Two status lamps sit on a board behind a drive, but must be seen at the front of the tray that carries the drive. Bring their light forward, separately. The tray comes out; the board stays. From the cage's front lower left corner, in mm:
- Lamps: on the board's face at y 130.5, x 84.25, z 5.6 and 9.3.
- Front windows: 1.7 wide, 2.6 high, at x 82.2, z 4.6 and 8.6, face at y 0.4.
- The way between lies beside the tray's right wall, outer face x 83.5, 0.6 thick, which begins at y 19.5. The cage's guide wall is at x 85.7, the tray's flange above at z 11.0. The flange's outer edge tapers from x 85.45 at y 125.5 to x 84.0 at y 127.7.
- Drive screw heads, 4.5 across and 0.8 high, stand on the wall at y 36.1 and 112.7, z 4.8.
- Fix it to that wall, with nothing standing proud inside. The tray's nose ends at y 129.7.

Wires can't follow a tray that comes out, so I carry light and not current: two guides moulded as one piece in clear polycarbonate, with polished mould halves.

The gap beside the tray is 2.2 mm, and the guides are 1.5 mm wide. The screw heads reach up to z 7.05. The guides therefore rise over them and run at z 7.9 and 9.9, each 1.2 mm high, which leaves 0.25 mm above the heads and 0.8 mm between the two. At both ends they grow to 2.4 mm high, to gather light from the lamps and to fill the windows. Near the front they step 2 mm sideways to reach these.

Three short rungs tie the guides together. Each has a 1.3 mm peg, which is heat-staked into a countersink in the wall and finishes flush inside. The program draws the pegs as staked; the mould makes them straight, 1.2 mm thick to enter the 1.3 mm holes, and 0.89 mm long, which is enough to fill holes and countersinks. The rear end stops at y 126.7, 3 mm short of the tray's nose, where it is guarded from knocks.

The guides' ends stand 3.8 mm from the board and the lamps are 3.7 mm apart. With nothing between, over a quarter as much light would fall on each end from the wrong lamp as from its own. I therefore ask the board's designer for a divider of soft black foam, stuck to the board between the lamps: 1.5 mm thick, its middle at z 7.45, from x 83.8 to 85.4, standing 3 mm off the board's face. It blocks the straight way from each lamp to the wrong guide, leaves the way to the right one open, and ends 0.8 mm short of the guides. It must be soft, because the tray has 0.25 mm of play to each side, and its nose swings further when it goes in askew, so that its wall can brush the divider. The clear rungs leak some light across too; light one lamp at a time behind the first mouldings to see how much.

The part in OpenSCAD (millimetres):

```openscad
// Light pipe. Two guides that rise over the drive's screws, tied by three rungs with pegs, and part toward their LEDs.

$fn = 96;
eps = 0.01;

HEIGHT = 12.7;
DEPTH = 130.5;
T = 0.8;
DRIVE_X = 47.8;
FACE_Y = 0.4;
FRONT_Z = 6.6;
FRAME_T = 0.6;
FRAME_END = DEPTH - T;
LEAD_IN = 2;
SEAT_W = 70.2;
FLOOR_END = FRAME_END - LEAD_IN;
PIPE_W = 1.5;
LENS_H = 2.4;
LENS_X = 82.2;
LENS_Z = [FRONT_Z - 2, FRONT_Z + 2];
PIPE_H = 1.2;
PIPE_X = DRIVE_X + SEAT_W / 2 + FRAME_T + PIPE_W / 2;
PIPE_Z = [7.9, 9.9];
PIPE_JOG = [6, 19];
PIPE_END = FLOOR_END - 1;  // the end clears the foam divider on the board by 0.8
LED_Z = [5.6, 9.3];
PEG_Y = [44, 80, 116];
PEG_Z = (PIPE_Z[0] + PIPE_Z[1]) / 2;
PEG_D = 1.3;
PEG_HEAD = 1.9;

function reverse(list) = [for (i = [len(list) - 1 : -1 : 0]) list[i]];

// Sketch plane in y and z, facing the right.
module along(x) {
    translate([x, 0, 0])
        rotate([90, 0, 90])
            children();
}

// The light pipe's pegs, staked flush into countersinks in the tray's right wall
module staked_pegs() {
    head = (PEG_HEAD - PEG_D) / 2;
    for (y = PEG_Y)
        translate([DRIVE_X + SEAT_W / 2, y, PEG_Z])
            rotate([0, 90, 0])
                rotate_extrude()
                    polygon([
                        [0, 0],
                        [PEG_HEAD / 2, 0],
                        [PEG_D / 2, head],
                        [PEG_D / 2, FRAME_T + eps],
                        [0, FRAME_T + eps]
                    ]);
}

// The light pipe's middle line seen from above, moved sideways.
function pipe_plan(shift) = [
    for (p = [[LENS_X, FACE_Y], [LENS_X, PIPE_JOG[0]], [PIPE_X, PIPE_JOG[1]], [PIPE_X, PIPE_END]])
        [p[0] + shift, p[1]]
];

// One guide seen from the side.
module guide(lens, run, led) {
    rows = [
        [FACE_Y, lens, LENS_H],
        [PIPE_JOG[1], lens, LENS_H],
        [PIPE_JOG[1] + 13, run, PIPE_H],
        [PEG_Y[len(PEG_Y) - 1] + 1, run, PIPE_H],
        [PIPE_END, led, LENS_H]
    ];
    polygon(concat(
        [for (r = rows) [r[0], r[1] - r[2] / 2]],
        [for (r = reverse(rows)) [r[0], r[1] + r[2] / 2]]
    ));
}

module pipe() {
    flank = PIPE_X + PIPE_W / 2;
    intersection() {
        along(LENS_X)
            linear_extrude(10, center = true) {
                for (y = PEG_Y)
                    translate([y, PEG_Z])
                        square(2, center = true);
                for (i = [0 : 1])
                    guide(LENS_Z[i], PIPE_Z[i], LED_Z[i]);
            }
        linear_extrude(HEIGHT)
            difference() {
                polygon(concat(pipe_plan(PIPE_W / 2), reverse(pipe_plan(-PIPE_W / 2))));
                // its end is drawn in behind the flange's taper
                polygon([
                    [flank + 0.5, PIPE_END - 6],
                    [flank + 0.5, PIPE_END + 3],
                    [flank - 1, PIPE_END + 3]
                ]);
            }
    }
}

union() {
    pipe();
    staked_pegs();
}
```
